A plasma torch sits on a robot's tool flange, and its metal mount may become live at a few hundred volts. This part keeps the mount off the robot while still locating it. Heights are from the flange's front face.

- Flange: 62 mm across for its last 3 mm, then a step to 75. It has a 50 mm bore, eight M4 threads on a 56 circle, and a 4 mm pin on the same circle, 22.5° from a thread, that stands 4 mm out.
- Mount: a locating bore 72 mm across, from 3.3 to 6 mm. It bears on a face at 6 mm.
- The screws press the stack with about 50 kN. They pass the mount in insulating bushes, in holes of 5.5 mm, and their heads bear on a steel ring with a second laminate ring under it. Without bushes and ring the screws would join the mount to the flange.
- A plug 46 mm across must pass through the middle.
- Expect heat, metal dust and frequent torch changes; 200 a year.

Laminate insulates, stands heat and carries pressure without creeping as a soft plastic would. A disc with steps on both faces is simply turned and drilled.

At the back, a recess 62.1 across and 2.5 deep drops over the flange. At the front, a 71.9 spigot centres the mount. Between the two metals lie 6 mm of laminate. The rim, 84 across, wraps back past the flange's face, so conductive dust has to bridge a longer path.

The flange bears on about 700 mm² of the disc, which makes 50 kN some 70 MPa, well within what laminate takes flat.

Eight 4.5 mm holes pass the screws. The pin's hole is 4.2, and the pin ends 2 mm below the front face, so it locates the disc without touching the mount. The 48 mm bore lets the plug through.

The part in build123d (millimetres):

```python
"""Insulating disc."""

import math
from typing import NamedTuple
from build123d import *

LEAD = 0.6  # lead-in chamfer
SEAL_LEAD = 20  # degrees, where a shaft enters its seal: DIN 3760
G3_8 = 16.662
PITCH = {3: 0.5, 4: 0.7, 5: 0.8, 6: 1, 8: 1.25, 10: 1.5, 12: 1.75, 16: 2, G3_8: 1.337, 20: 1.5, 50: 3}
CLEAR = {3: 3.4, 4: 4.5, 5: 5.5, 6: 6.6, 8: 9, 10: 11, 12: 13.5, 16: 17.5}
HEAD_D = {3: 5.5, 4: 7, 5: 8.5, 6: 10, 8: 13, 10: 16, 12: 18, 16: 24}  # ISO 4762
DRILL_POINT = 140
WAYS = {"+X": (1, 0, 0), "-X": (-1, 0, 0), "+Y": (0, 1, 0), "-Y": (0, -1, 0), "+Z": (0, 0, 1), "-Z": (0, 0, -1)}


def sign(out):
    return 1 if out[0] == "+" else -1


def point(out, level, spot=(0, 0)):
    """The point at that level along an axis; spot is its other two coordinates, in the order x, y, z."""
    u, v = spot
    return Vector({"X": (level, u, v), "Y": (u, level, v), "Z": (u, v, level)}[out[1]])


def facing(out, level, spot=(0, 0), turn=0):
    """A place whose z looks along out."""
    return Plane(point(out, level, spot), WAYS["+Y" if out[1] == "X" else "+X"], WAYS[out]).location * Rot(0, 0, turn)


def polar(radius, angle, about=(0, 0)):
    return about[0] + radius * math.cos(math.radians(angle)), about[1] + radius * math.sin(math.radians(angle))


def ring(circle, count, about=(0, 0), start=None):
    first = 180 / count if start is None else start
    return [polar(circle / 2, first + 360 * k / count, about) for k in range(count)]


def disc(d, about=(0, 0)):
    return [(*about, d / 2)]


def outline(circles, out="+Z", level=0):
    """The face that a band wraps, led anticlockwise round circles (u, v, radius); a negative radius is a hollow."""
    if len(circles) == 1:
        return Face(Wire.make_circle(circles[0][2], Plane(point(out, level, circles[0][:2]), z_dir=WAYS[out])))
    after = circles[1:] + circles[:1]
    normals = [math.degrees(math.atan2(b[1] - a[1], b[0] - a[0]) - math.acos((a[2] - b[2]) / math.dist(a[:2], b[:2])))
               for a, b in zip(circles, after)]
    edges = []
    for k, (a, b) in enumerate(zip(circles, after)):
        first, last = normals[k - 1], normals[k]
        if a[2]:
            sweep = (last - first) % 360 - (360 if a[2] < 0 else 0)
            edges.append(Edge.make_three_point_arc(*(point(out, level, polar(a[2], first + sweep * f, a)) for f in (0, 0.5, 1))))
        edges.append(Edge.make_line(point(out, level, polar(a[2], last, a)), point(out, level, polar(b[2], last, b))))
    return Face(Wire(edges))


def polygon(corners, out="+Z", level=0):
    return Face(Wire.make_polygon([point(out, level, corner) for corner in corners]))


def prism(circles, out, start, end):
    return Solid.extrude(outline(circles, out, start), point(out, end - start))


def rod(d, out, start, end, about=(0, 0)):
    return prism(disc(d, about), out, start, end)


class Turned(NamedTuple):
    """A piece turned about z. outside and bore are steps (diameter, up to z), rising from start."""
    start: float
    outside: list
    bore: list = ()
    cones: tuple = (0, 0)  # what a lead-in for a lip seal takes off the radius, at the start and at the end

    @property
    def end(self):
        return self.outside[-1][1]

    def side(self, steps, way):
        """Corners (radius, z) of the outside (way 1) or the bore (-1); every edge that stands out has a lead-in."""
        corners, z = [], self.start
        for k, (d, top) in enumerate(steps):
            below, above = (min(LEAD, max(way * (d - steps[n][0]) / 4, 0)) if 0 <= n < len(steps) else LEAD for n in (k - 1, k + 1))
            corners += [(d / 2 - way * below, z)] * bool(below) + [(d / 2, z + below), (d / 2, top - above)]
            corners += [(d / 2 - way * above, top)] * bool(above)
            z = top
        for k, inward, cone in zip((0, -1), (1, -1), self.cones):
            if cone and way > 0:
                r, z = steps[k][0] / 2, corners[k][1]
                corners[k], corners[k + inward] = (r - cone, z), (r, z + inward * cone / math.tan(math.radians(SEAL_LEAD)))
        return corners

    def half(self):
        inner = self.side(self.bore, -1) if self.bore else [(0, self.start), (0, self.end)]
        return polygon(self.side(self.outside, 1) + inner[::-1], "-Y")


class Holes(NamedTuple):
    """Like holes in a face that looks along out. A tapped hole has the thread's size as d."""
    name: str
    out: str
    level: float
    spots: list
    d: float
    depth: float
    thread: float = 0
    through: bool = True
    sink: tuple = (0, 0)  # a counterbore's diameter and depth
    reamed: bool = False
    flat: bool = False  # sunk with a counterbore alone

    @property
    def drill(self):
        return round(self.d - PITCH[self.d] + 0.001, 1) if self.thread else self.d

    def cutter(self):
        r, (sink_d, sink) = self.drill / 2, self.sink
        tip = 0 if self.through or self.flat else r / math.tan(math.radians(DRILL_POINT / 2))
        corners = [(0, 0), *([(sink_d / 2, 0), (sink_d / 2, -sink)] if sink else []), (self.d / 2, -sink)]
        if 0 < self.thread < self.depth:
            corners += [(self.d / 2, -self.thread), (r, -self.thread), (r, -self.depth)]
        else:
            corners += [(self.d / 2, -self.depth)]
        return Solid.revolve(polygon(corners + [(0, -self.depth - tip)], "-Y"), 360, Axis.Z)

    def solids(self):
        cutter = self.cutter()
        return [facing(self.out, self.level, spot) * cutter for spot in self.spots]

    def seats(self):
        """Where the heads of screws bear."""
        return [facing(self.out, self.level - sign(self.out) * self.sink[1], spot) for spot in self.spots]

    def threads(self):
        return [{"male": False, "d": self.d, "pitch": PITCH[self.d], "from": list(point(self.out, self.level, spot)),
                 "to": list(point(self.out, self.level - sign(self.out) * self.thread, spot))} for spot in self.spots]


class Pocket(NamedTuple):
    """A milled floor at level that looks along out, with all cleared within its outline up to rise above it."""
    name: str
    out: str
    level: float
    circles: list
    rise: float
    band: float = 0  # how far in from the outline there is metal, if not all the way
    mouth: float = 0  # a fit: the height of its lead-in above the floor
    spigot: float = 0  # the diameter that is left standing in the middle; with a mouth, that is the fit

    def solids(self):
        if not self.mouth:
            span = self.out, self.level, self.level + sign(self.out) * self.rise
            room = prism(self.circles, *span)
            return [room.cut(rod(self.spigot, *span, self.circles[0][:2])) if self.spigot else room]
        u, v, r = self.circles[0]
        wall, far, lean = (self.spigot / 2, r, -2 * LEAD) if self.spigot else (r, 0, 2 * LEAD)
        half = [(far, 0), (wall, 0), (wall, self.mouth - LEAD), (wall + lean, self.mouth + LEAD), (far, self.mouth + LEAD)]
        return [facing(self.out, self.level, (u, v)) * Solid.revolve(polygon(half, "-Y"), 360, Axis.Z)]


def cleared(name, out, level, spots, size, depth, sink=0):
    return Holes(name, out, level, spots, CLEAR[size], depth, sink=(HEAD_D[size] + (1 if size < 8 else 2), sink) if sink else (0, 0))


def machine(*features):
    """Cuts the pockets side by side, then all holes, in the part that is being built."""
    for side in (*WAYS, None):
        if cutters := [solid for f in features if (f.out if isinstance(f, Pocket) else None) == side for solid in f.solids()]:
            add(cutters, mode=Mode.SUBTRACT)


FLANGE_NOSE = 62
TOOL_SPOTS, TOOL_PIN = ring(56, 8, start=0), [polar(28, 22.5)]
MOUNT_D = 84
PLUG_WAY = 48  # every bore from the flange to the holder passes the M40 plug of the torch's lead, 46 across
INSULATOR = Turned(-2.5, [(MOUNT_D, 3), (71.9, 6)], [(FLANGE_NOSE + 0.1, 0), (PLUG_WAY, 6)])
INSULATOR_HOLES = [cleared("flange", "+Z", INSULATOR.end, TOOL_SPOTS, 4, INSULATOR.end), Holes("pin", "+Z", INSULATOR.end, TOOL_PIN, 4.2, INSULATOR.end)]

with BuildPart() as insulator:
    revolve(INSULATOR.half(), Axis.Z)
    machine(*INSULATOR_HOLES)

result = insulator.part
```
